Open gears run along a frame wall in a floor-level machinery skate. They need a guard against swarf from below and against the roller treads beside them. Datum: the wall's lower edge at its inner face; x points toward the rollers, y along the wall.
- The wall is 20 mm thick, with M6 threads in the middle of its lower edge at y = ±45 and ±150.
- Two gears, 102 mm over the teeth, have axes at y = ±70, z = 54, and fill x = 22.5 to 58.5.
- Their 76 mm hubs run on to x = 63.5, where the treads begin.
- A pinion of 53 mm sits at y = 141, z = 64, or at the other end on the opposite side.
- A fixed pin of 30 mm crosses over the gears and on past the treads at y = 0, z = 103.
- End walls stand at y = ±216.
- The floor is at z = −13.5; keep 6 mm clear of it, screws included.
- It goes on last, from below, past the fitted rollers.
- 600 a year.

Only 5 mm separates the teeth from the treads, and 13.5 mm the wall from the floor, so the guard has to be thin sheet. I use 2 mm 304 stainless, which needs no paint to be scraped off by floor joints. It is laser-cut and folded once into an angle.

The floor strip lies against the wall's edge, 3 mm under the teeth and 11.5 mm above the ground. With low button heads of 3.3 mm, 8.2 mm stays clear.

The upright spans x = 60 to 62, with 1.5 mm to the teeth and 1.5 mm to the treads. It rises 86.5 mm, which stops it 1.6 mm under the fixed pin. Two slots, 80 mm wide and open at the top, let it slide up round the hubs with 2 mm to spare, so the rollers stay in place.

A length of 412 mm covers the pinion at either end, so one part serves both sides. Four 6.6 mm holes take the screws.

The model, in FreeCAD:

```python
"""Gear guard. Screwed along the gear wall's lower edge, 3 under the teeth."""

import math

import FreeCAD as App
import Part
from FreeCAD import Vector

PLATE = 12
HEAVY = 20
CHASSIS_W = 616
WALL_Z = 13.5
INSIDE_X = CHASSIS_W / 2 - PLATE
GEAR_WALL_X = 110
CLEAR = {3: 3.4, 4: 4.5, 5: 5.5, 6: 6.6, 8: 9, 10: 11}  # ISO 273 medium
SHEET = 2
ROLLER_D = 135
ROLLER_W = 120
ROW = 70
AXLE_Z = ROLLER_D / 2
BELOW = AXLE_Z - WALL_Z
GEAR_WALL_OUT = GEAR_WALL_X + HEAVY
AXLE_WASHER = (35, 45, 2.5)
ROLLER_X, GEAR_X = INSIDE_X - AXLE_WASHER[2] - ROLLER_W / 2, GEAR_WALL_OUT + AXLE_WASHER[2]  # middle of the tread, inner face of the teeth
FACE = 36
HUB_L = ROLLER_X - ROLLER_W / 2 - GEAR_X - FACE
GUARD_L, GUARD_TOP, GUARD_SLOT, GUARD_SCREW_Y = 412, 100, 80, (-150, -45, 45, 150)
GUARD_X = GEAR_X + FACE + (HUB_L + SHEET) / 2  # outer face of its wall, between teeth and treads


def folded(reach, high, t, r, y):
    """The section of bent sheet: a floor with its top at z = 0 and a wall with its outer face at x = reach, and the bend has the inner radius r."""
    cx, cz = reach - t - r, r
    k = math.sqrt(0.5)
    a, b = Vector(0, y, -t), Vector(cx, y, -t)
    c, d = Vector(reach, y, cz), Vector(reach, y, high)
    e, f = Vector(reach - t, y, high), Vector(reach - t, y, cz)
    g, h = Vector(cx, y, 0), Vector(0, y, 0)
    outer = Vector(cx + (r + t) * k, y, cz - (r + t) * k)
    inner = Vector(cx + r * k, y, cz - r * k)
    curves = [
        Part.LineSegment(a, b),
        Part.Arc(b, outer, c),
        Part.LineSegment(c, d),
        Part.LineSegment(d, e),
        Part.LineSegment(e, f),
        Part.Arc(f, inner, g),
        Part.LineSegment(g, h),
        Part.LineSegment(h, a),
    ]
    return Part.Face(Part.Wire([curve.toShape() for curve in curves]))


SIDES = (-1, 1)

reach, high = GUARD_X - GEAR_WALL_X, GUARD_TOP - WALL_Z
guard = folded(reach, high, SHEET, SHEET, -GUARD_L / 2).extrude(Vector(0, GUARD_L, 0))

cuts = []
for s in SIDES:  # round the roller gears' hubs
    x, y, r = reach - SHEET - 1, s * ROW, GUARD_SLOT / 2
    left, right = Vector(x, y - r, BELOW), Vector(x, y + r, BELOW)
    arc = Part.Arc(left, Vector(x, y, BELOW - r), right).toShape()
    sides = Part.makePolygon([right, right + Vector(0, 0, high), left + Vector(0, 0, high), left])
    slot = Part.Face(Part.Wire([arc] + sides.Edges))
    cuts.append(slot.extrude(Vector(SHEET + 2, 0, 0)))
for y in GUARD_SCREW_Y:
    cuts.append(Part.makeCylinder(CLEAR[6] / 2, SHEET + 2, Vector(HEAVY / 2, y, -SHEET - 1)))

result = guard.cut(cuts)
Part.show(result)
```
